This piece is the lower housing of a pneumatic gripper. It holds the piston and bolts to a robot. Heights are from the mounting face, angles about the axis.

- Wrist plate: 34 mm spigot, 1.5 mm high; M4 screws at -30, 90 and 210 degrees and a 3 mm pin at 0, all on a 44 mm circle.
- Piston: 31.7 mm across, for a 32 mm bore. It lands at height 5 on a 16 mm boss; from there up to its rim it is 26 mm across, with a 30 mm magnet ring between heights 6.3 and 8.8. Its seal works between heights 15 and 23.4.
- Opening air: M5 fitting at -70 degrees, entering below the piston's rim at height 12.
- Upper housing: 54 mm across, joint at 19.5, with a 38 mm socket up to 25. M3 threads at -90, 30 and 150 degrees on a 44 mm circle; 3 mm dowel at radius 22.5, 180 degrees. Its switch grooves, 4.8 mm wide, carry on from the joint to height 37.
- Two 4 mm magnetic switches, at 60 and 120 degrees, read a magnet on the piston.
- Pressure 0.6 MPa; the piston lands with 362 N behind it.
- 1,200 a year.

The switches must read a magnet through the wall, so the body is non-magnetic: 6061-T6, turned from bar and hard anodised for the seal to run on. Bore, spigot and outside are turned in one chucking, which keeps them concentric.

The bore continues up inside the spigot to 24.8 mm. The seal's highest edge is at 23.4, so it never meets the joint. The spigot carries its own O-ring groove, where its wall is thinnest at 1.85 mm; hoop stress there is 0.6 × 16 / 1.85 = 5 MPa.

A recess 2 mm deep takes the wrist plate's spigot and leaves a 3 mm floor. Air alone stresses it to about 0.75 × 0.6 × (16/3)² = 13 MPa. The piston also lands on it, so the floor meets the bore in a 2.5 mm radius.

The M3 screws enter from the base through counterbores, midway between the M4 threads. Each switch groove is 4.2 mm round with a 3.2 mm mouth, and opens to 4.8 mm above 14.5 for loading from the side.

The model, in CadQuery:

```python
"""Cylinder body."""

import math
import cadquery as cq

EDGE = 0.4  # broken edge
LEAD_IN = 0.8  # length of a lead-in that a seal passes
LEAD_IN_RISE = LEAD_IN * math.tan(math.radians(30))
DRILL_POINT = 140
RUN_OUT = 3  # pitches drilled beyond a blind thread
MOUTH = 0.3  # chamfer at the mouth of a tapped or reamed hole
ANODISE_ROOM = 0.05
ROUND_PLAY = 0.08  # of the spigot in the upper housing's socket; 0.03 is left after coating
BODY_D = 54
SEAM_Z = 19.5
SEAM_EDGE = 0.15
JAW_ANGLES = (-90, 30, 150)
LAND_ANGLES = tuple(angle + 60 for angle in JAW_ANGLES)
BORE_D = 32
PORT = (5, 0.8, 5.5)  # diameter, pitch and depth
PORT_FACE_D = 10
PORT_FACE_R = BODY_D / 2 - 1
PORT_SPREAD = 20
OPEN_PORT_ANGLE, OPEN_PORT_Z = JAW_ANGLES[0] + PORT_SPREAD, 10
AIRWAY_D = 2.5
AIRWAY_PAST = 1  # each drilling runs this far past what it meets
OPEN_AIRWAY_DEPTH = PORT_FACE_R - BORE_D / 2 + AIRWAY_PAST
FLOOR_Z, FLOOR_FILLET = 5, 2.5  # the floor takes the piston's blow when the jaws shut empty
CEILING_Z = 25
SPIGOT_D = 38
SPIGOT_FIT_D = SPIGOT_D - ROUND_PLAY
SPIGOT_TOP_Z = CEILING_Z - 0.2
JOINT_SEAL_ROOT, JOINT_SEAL_WIDTH = 35.7, 2  # the O-ring groove's root diameter and width
JOINT_SEAL_Z = 22.2
PILOT_D, PILOT_DEPTH = 34 + ANODISE_ROOM, 2  # centring recess for the wrist plate, 34 H9 after coating
BOLT_CIRCLE_R = 22
MOUNT = (4, 0.7, 8)  # three M4 on a 44 circle
PIN_D, PIN_DEPTH = 3, 5  # ISO 2338 pins; the hole in the base is 3 H7, for the wrist plate's pin, and stays bare
PIN_PILOT_D, PIN_PILOT_DEPTH = PIN_D - 0.2, PIN_DEPTH + 1
BASE_PIN_ANGLE, DOWEL_ANGLE = 0, 180
DOWEL_R = 22.5  # leaves the spot drill room beside the spigot
DOWEL_PRESS_D = PIN_D - 0.02
BODY_SCREW_HOLE = 3.4
BODY_SCREW_SEAT_D, BODY_SCREW_SEAT_Z = 6.5, 6
SWITCH_ANGLES = (60, 120)
SWITCH_D, SWITCH_MOUTH, SWITCH_R = 4.2, 3.2, 24.2
ENTRY_W = 4.8
ENTRY_Z = 14.5


def polar(radius, angle, z=0):
    return radius * math.cos(math.radians(angle)), radius * math.sin(math.radians(angle)), z


def point_length(d):
    return d / 2 / math.tan(math.radians(DRILL_POINT / 2))


def turned(points):
    """A piece turned about Z; points are (diameter, height)."""
    section = cq.Workplane("XZ").polyline([(d / 2, z) for d, z in points]).close()
    return section.revolve(360, (0, 0, 0), (0, 1, 0))


def groove(rim, root, middle, width):
    """A square groove's corners in a half section, going up."""
    return [(rim, middle - width / 2), (root, middle - width / 2), (root, middle + width / 2), (rim, middle + width / 2)]


def drilled(d, depth):
    """A blind hole below z = 0, with the drill's point."""
    return turned([(0, 0), (d, 0), (d, -depth), (0, -depth - point_length(d))])


def tapped(d, pitch, depth):
    """A blind tapped hole below z = 0."""
    return drilled(d - pitch, depth + RUN_OUT * pitch).union(
        turned([(0, 0), (d + 2 * MOUTH, 0), (d, -MOUTH), (d, -depth), (0, -depth)]))


def reamed(d):
    """A pin hole below z = 0; its pilot runs on under the reamer."""
    return drilled(PIN_PILOT_D, PIN_PILOT_DEPTH).union(
        turned([(0, 0), (d + 2 * MOUTH, 0), (d, -MOUTH), (d, -PIN_DEPTH), (0, -PIN_DEPTH)]))


def from_base(hole, angle):
    """The hole turned to run up from the base, on the bolt circle."""
    return hole.rotate((0, 0, 0), (1, 0, 0), 180).translate(polar(BOLT_CIRCLE_R, angle))


def air_port(angle, z, airway_depth):
    """Spot face, thread and airway of one port."""
    port = (
        cq.Workplane("XY").circle(PORT_FACE_D / 2).extrude(BODY_D / 2 - PORT_FACE_R + 1)
        .union(tapped(*PORT))
        .union(drilled(AIRWAY_D, airway_depth))
    )
    return (
        port.rotate((0, 0, 0), (0, 1, 0), 90)
        .rotate((0, 0, 0), (0, 0, 1), angle)
        .translate(polar(PORT_FACE_R, angle, z))
    )


def switch_slot(angle, z, d, mouth, height):
    """A round slot that opens outwards through its mouth."""
    neck = SWITCH_R + math.sqrt((d / 2) ** 2 - (mouth / 2) ** 2)
    return (
        cq.Workplane("XY", origin=(0, 0, z))
        .moveTo(SWITCH_R + d, -mouth / 2)
        .lineTo(SWITCH_R + d, mouth / 2)
        .lineTo(neck, mouth / 2)
        .threePointArc((SWITCH_R - d / 2, 0), (neck, -mouth / 2))
        .close()
        .extrude(height)
        .rotate((0, 0, 0), (0, 0, 1), angle)
    )


body = turned([
    (0, PILOT_DEPTH), (PILOT_D, PILOT_DEPTH), (PILOT_D, EDGE), (PILOT_D + 2 * EDGE, 0),
    (BODY_D - 2 * EDGE, 0), (BODY_D, EDGE), (BODY_D, SEAM_Z - SEAM_EDGE), (BODY_D - 2 * SEAM_EDGE, SEAM_Z),
    (SPIGOT_FIT_D, SEAM_Z), *groove(SPIGOT_FIT_D, JOINT_SEAL_ROOT, JOINT_SEAL_Z, JOINT_SEAL_WIDTH),
    (SPIGOT_FIT_D, SPIGOT_TOP_Z - LEAD_IN), (SPIGOT_FIT_D - 2 * LEAD_IN_RISE, SPIGOT_TOP_Z),
    (BORE_D + 2 * LEAD_IN_RISE, SPIGOT_TOP_Z), (BORE_D, SPIGOT_TOP_Z - LEAD_IN), (BORE_D, FLOOR_Z), (0, FLOOR_Z)])
body = body.edges(cq.selectors.NearestToPointSelector((0, 0, FLOOR_Z))).fillet(FLOOR_FILLET)

# Base: mounting threads, pin hole and body screws
for angle in LAND_ANGLES:
    body = body.cut(from_base(tapped(*MOUNT), angle))
body = body.cut(from_base(reamed(PIN_D), BASE_PIN_ANGLE))
screws = cq.Workplane("XY").pushPoints([polar(BOLT_CIRCLE_R, angle) for angle in JAW_ANGLES])
body = body.cut(screws.circle(BODY_SCREW_HOLE / 2).extrude(CEILING_Z))
body = body.cut(screws.circle(BODY_SCREW_SEAT_D / 2).extrude(BODY_SCREW_SEAT_Z))

# Dowel, switch slots and opening air
body = body.cut(reamed(DOWEL_PRESS_D).translate(polar(DOWEL_R, DOWEL_ANGLE, SEAM_Z)))
for angle in SWITCH_ANGLES:
    body = body.cut(switch_slot(angle, 0, SWITCH_D, SWITCH_MOUTH, ENTRY_Z))
    body = body.cut(switch_slot(angle, ENTRY_Z, ENTRY_W, ENTRY_W, SEAM_Z - ENTRY_Z))
body = body.cut(air_port(OPEN_PORT_ANGLE, OPEN_PORT_Z, OPEN_AIRWAY_DEPTH))

result = body
```
